A wrapping robot has an electrical cabinet on each side of its mast. This part closes a cabinet toward the mast. The same part should serve left and right, 600 a year.

Positions are (forward, up) in mm from the cabinet's lower rear corner, on the deck:
- The cabinet's folded 2 mm shell runs through (0, 0), (0, 400), (230, 400), (400, 356) and (400, 0), with 4 mm outer bend radii. The wall closes its edge.
- The mast's flank is 4 mm from the shell's edge. M6 screw heads, 10.5 mm across and 3.3 mm high, stand on it at (38, 260), (105, 220) and (105, 324).
- The mast's foot reaches under the cabinet from 8 to 200 mm forward. With its screw heads it is 22 mm high.
- Cables cross in five 30 mm grommets for 2 mm sheet, at 372 forward and 32, 152, 194, 236 and 332 up.
- Four posts with 8 mm spigots carry 7 kg of gear, at 25 and 325 forward, 45 and 335 up.
- Painted, indoors.

This is a flat sheet of DC01, 2 mm thick, like the shell it is welded to. The grommets are made for that thickness, and 7 kg on four posts asks for no more. Flat, without flanges, it can be turned over to serve as a left or a right wall.

It follows the shell's outline, with 4 mm radii at the three upper corners, so the edges are flush for welding. Only 2 mm is left between wall and mast, less than the 3.3 mm screw heads, so three 16 mm holes let the heads in. They are in both walls, though some of the screws are only on one side.

A notch at the lower edge, from 5 to 203 mm forward and 25 mm high, clears the mast's foot and its screw heads. The five cable holes are 30 mm. Four holes of 8.2 mm place the posts' spigots for welding. All of this is one laser cut, and powder coat follows when the cabinet is welded.

The model, in FreeCAD:

```python
"""Cabinet wall, lying flat. x = 0 is the cabinet's rear edge and forward is -x; y points up, with the deck at y = 280."""

import FreeCAD as App
import Part
from FreeCAD import Vector


def grid(us, vs):
    return [(u, v) for u in us for v in vs]


DECK_Z = 280
MAST_FRONT = -192
FOOT_T = 10
MAST_Z = DECK_Z + FOOT_T
RAIL_X = -38
RAIL_SCREWS = (540, 1010, 1480, 1950, 2515)
LIMIT_X = -105
LIMIT_Z = 552
LIMIT_SCREWS = (-52, 52)
PAD_T = 8
CABINET_X = -400
CABINET_TOP = 680
CABINET_RIDGE = -230
CABINET_EAVE = 636
CABINET_T = 2
CABINET_OUTLINE = [(0, DECK_Z), (0, CABINET_TOP), (CABINET_RIDGE, CABINET_TOP), (CABINET_X, CABINET_EAVE), (CABINET_X, DECK_Z)]
CABINET_WAYS = grid((-372,), (312, 432, 474, 516, 612))
GEAR_AT = (-175, 470)
BOSSES = grid((-150, 150), (-145, 145))


def upright_edges(shape):
    return [e for e in shape.Edges if abs(e.CenterOfMass.z - CABINET_T / 2) < 0.01]


def rectangle(u0, u1, v0, v1, radius):
    box = Part.makeBox(u1 - u0, v1 - v0, CABINET_T, Vector(u0, v0, 0))
    return box.makeFillet(radius, upright_edges(box))


def holes(d, points):
    return [Part.makeCylinder(d / 2, CABINET_T, Vector(x, y, 0)) for x, y in points]


outline = Part.makePolygon([Vector(x, y, 0) for x, y in CABINET_OUTLINE + CABINET_OUTLINE[:1]])
wall = Part.Face(outline).extrude(Vector(0, 0, CABINET_T))
wall = wall.makeFillet(2 * CABINET_T, [e for e in upright_edges(wall) if e.CenterOfMass.y > CABINET_EAVE - 1])

cuts = [rectangle(MAST_FRONT - PAD_T - 3, -5, DECK_Z - 10, MAST_Z + 15, 3)]  # over the mast's foot
cuts += holes(30, CABINET_WAYS)
cuts += holes(16, [(RAIL_X, RAIL_SCREWS[0])] + [(LIMIT_X, LIMIT_Z + z) for z in LIMIT_SCREWS])  # over screw heads
cuts += holes(8.2, [(GEAR_AT[0] + x, GEAR_AT[1] + z) for x, z in BOSSES])

result = wall.cut(cuts)
Part.show(result)
```
